This cross frame takes the load of a drone's two front legs into its thin plastic hull.

Datum: the hull's centre line (y) and a level under the keel (z), in mm.

- The hull is about 217 wide inside at this place, with its floor at z 167. The frame is bonded to it all round.
- An equipment deck, 4 thick, lies with its underside at z 286. It has two slots, 24.3 long across the hull and centred at y ±40, which locate the frame. The slots are 6.3 wide.
- Two leg sockets and the aluminium bridge that joins them are bolted to the rear face with M5 screws. On each side these stand at (y, z) 90.4, 236.7; 68.9, 218.7; 58.9, 274.2; and 37.4, 256.2. The legs' axes lie 13 behind the rear face.
- A hard landing on the two front legs alone puts 652 N upward on each. The bridge takes the bending across the hull.
- Damp sea air. 40 a year, and weight counts.

The frame is a flat plate with a curved edge and holes, so it is laser-cut from 6 mm plywood and varnished, with the bonding edges left bare. Plywood glues well to the hull and is stiff for its weight.

The bridge carries the bending across the hull, which leaves the frame the upward load: 2 x 652 = 1,304 N. The bonded edge is about 380 mm long, so the glue sees 1,304 / (380 x 6) = 0.57 MPa. Each of the eight bolts passes on about 163 N.

The legs stand 16 mm behind the middle of the wood, so the load also tips the frame, by 1,304 x 16 = 20,900 N mm. The deck and the hull's floor, 119 mm apart, hold it with about 175 N each. At the lower bolts, some 61 mm above the floor, about 190 mm of wood takes the bending: 175 x 61 / (190 x 6² / 6) = 9.4 MPa, which plywood bears. The upper and lower pairs of bolts are 37.5 mm apart in height, so each of the four lower bolts is also pulled with 20,900 / (37.5 x 4) = 139 N.

The top is cut level at z 286, where the deck rests on it. Two tabs, 24 mm wide and 4 mm high, rise into the deck's slots and end flush with its upper face, with 0.15 mm of play a side. The bolt holes are 5.5 mm, which lets the sockets find their place on the bridge. A rounded window, 44 x 36 mm, opens the middle; nearly 13 mm of wood remain between it and the nearest bolt hole.

The part in CadQuery (millimetres):

```python
"""Leg frame."""

import math
import cadquery as cq

SKIN = 1.4
GLUE = 0.1
LINER = SKIN + GLUE
SIDES = (-1, 1)  # left, right
FUSELAGE = ((0, 0, 240, 240, 240, 2), (10, 24, 212, 274, 240, 2), (60, 55, 188, 315, 245, 2.1), (160, 84, 175, 355, 252, 2.3),
            (285, 103, 168, 385, 262, 2.4), (420, 113, 165, 397, 272, 2.5), (620, 118, 164, 401, 285, 2.6), (960, 118, 164, 401, 285, 2.6),
            (1110, 114, 172, 400, 290, 2.6), (1260, 104, 188, 396, 290, 2.5), (1385, 86, 205, 379, 290, 2.3), (1495, 52, 240, 340, 290, 2))
PLY = 4
PLY_THICK = 6
TAB = 24
LEG_FRAME_X = 373
DECK_Z = 290
TAB_Y = 40
SOCKET_IN = 19
LEG_Y, LEG_Z, LEG_SPLAY = 97, 207, 40  # where a leg passes the skin
SOCKET_BOLTS = tuple((s * 14, along) for along in (8, 57) for s in SIDES)  # across and along the leg


def span_at(knots, u):
    """The index of the last knot that is not past u."""
    return sum(knot <= u for knot in knots) - 1


def through(knots, values, u):
    """A smooth curve through the values that never overshoots them."""
    rates = [(b - a) / (q - p) for a, b, p, q in zip(values, values[1:], knots, knots[1:])]
    slopes = [rates[0], *(2 * p * q / (p + q) if p * q > 0 else 0 for p, q in zip(rates, rates[1:])), rates[-1]]
    k = min(max(span_at(knots, u), 0), len(rates) - 1)
    h = knots[k + 1] - knots[k]
    t = (u - knots[k]) / h
    return (1 + 2 * t) * (1 - t) ** 2 * values[k] + t * (1 - t) ** 2 * h * slopes[k] + t * t * (3 - 2 * t) * values[k + 1] + t * t * (t - 1) * h * slopes[k + 1]


def row_at(rows, x, wall):
    """Half width, bottom, top, widest line and fullness at x, one wall under the surface. The body starts in a point and has a round nose."""
    along = lambda v: math.sqrt(max(v - rows[0][0], 0))
    knots, columns = [along(r[0]) for r in rows], list(zip(*rows))[1:]
    at = lambda v: [through(knots, c, along(v)) for c in columns]
    w, low, high, mid, n = at(x)
    ball = [(at(x + wall * math.sin(a)), wall * math.cos(a)) for a in map(math.radians, range(-87, 88, 3))]
    w, low, high = min(r[0] - c for r, c in ball), max(r[1] + c for r, c in ball), min(r[2] - c for r, c in ball)
    return w, low, high, mid, n


def arch(x, w, mid, high, n, count=12):
    """Half of a section, from side to side over its crown."""
    fine = [cq.Vector(x, w * math.copysign(abs(math.cos(t)) ** (2 / n), math.cos(t)), mid + high * round(math.sin(t), 12) ** (2 / n))
            for t in (k * math.pi / 180 for k in range(181))]
    run = [0]
    for a, b in zip(fine, fine[1:]):
        run.append(run[-1] + (b - a).Length)
    points = [fine[0]]
    for k in range(1, count):
        s = run[-1] * k / count
        i = span_at(run, s)
        points.append(fine[i] + (fine[i + 1] - fine[i]) * ((s - run[i]) / (run[i + 1] - run[i])))
    points.append(fine[-1])
    ways = [cq.Vector(0, 0, math.copysign(run[-1] / count, way * high)) for way in (1, -1)]
    return cq.Edge.makeSpline(points, tangents=ways, parameters=list(range(count + 1)), scale=False)


def steps(x0, x1, count, nose):
    """Stations from x0 to x1, which crowd together over the share of them that lies in a nose."""
    grade = lambda u: (u * u / (2 * nose) if u < nose else u - nose / 2) / (1 - nose / 2)
    return [x0 + (x1 - x0) * grade(k / (count - 1)) for k in range(count)]


def hull(rows, stations, wall):
    """The room in a smooth body."""
    sections = []
    for x in stations:
        w, low, high, mid, n = row_at(rows, x, wall)
        sections.append(cq.Wire.assembleEdges([arch(x, w, mid, high - mid, n), arch(x, w, mid, low - mid, n)]))
    return cq.Solid.makeLoft(sections)


# The fuselage's inner outline on the frame's front plane
room = hull(FUSELAGE, steps(0.15, FUSELAGE[-1][0] + 3, 32, nose=0.3)[2:], LINER)
plane = cq.Face.makePlane(4000, 4000, (LEG_FRAME_X, 0, 0), (1, 0, 0))
outline = room.intersect(plane).clean().Faces()[0]

below_deck = (
    cq.Workplane("XY", origin=(0, 0, -1000))
    .box(2000, 4000, 1000 + DECK_Z - PLY, centered=(False, True, False))
)

tabs = (
    cq.Workplane("XY", origin=(LEG_FRAME_X + PLY_THICK / 2, 0, DECK_Z - PLY))
    .pushPoints([(0, s * TAB_Y) for s in SIDES])
    .rect(PLY_THICK, TAB)
    .extrude(PLY)
)

window = (
    cq.Workplane("YZ", origin=(LEG_FRAME_X, 0, 256))
    .rect(44, 36)
    .extrude(PLY_THICK)
    .edges("|X")
    .fillet(24 / 2 - 0.5)
)

# The bolts of the right leg's socket; local y runs up the leg
bolts = (
    cq.Workplane("YZ", origin=(LEG_FRAME_X - 1, LEG_Y, LEG_Z))
    .transformed(rotate=(0, 0, LEG_SPLAY))
    .pushPoints([(across, SOCKET_IN + along) for across, along in SOCKET_BOLTS])
    .circle(5.5 / 2)
    .extrude(11)
)

result = (
    cq.Workplane(obj=cq.Solid.extrudeLinear(outline, cq.Vector(PLY_THICK, 0, 0)))
    .intersect(below_deck, clean=False)
    .union(tabs, clean=False)
    .cut(window, clean=False)
    .cut(bolts, clean=False)
    .cut(bolts.mirror("XZ", (0, 0, 0)), clean=False)
)
```
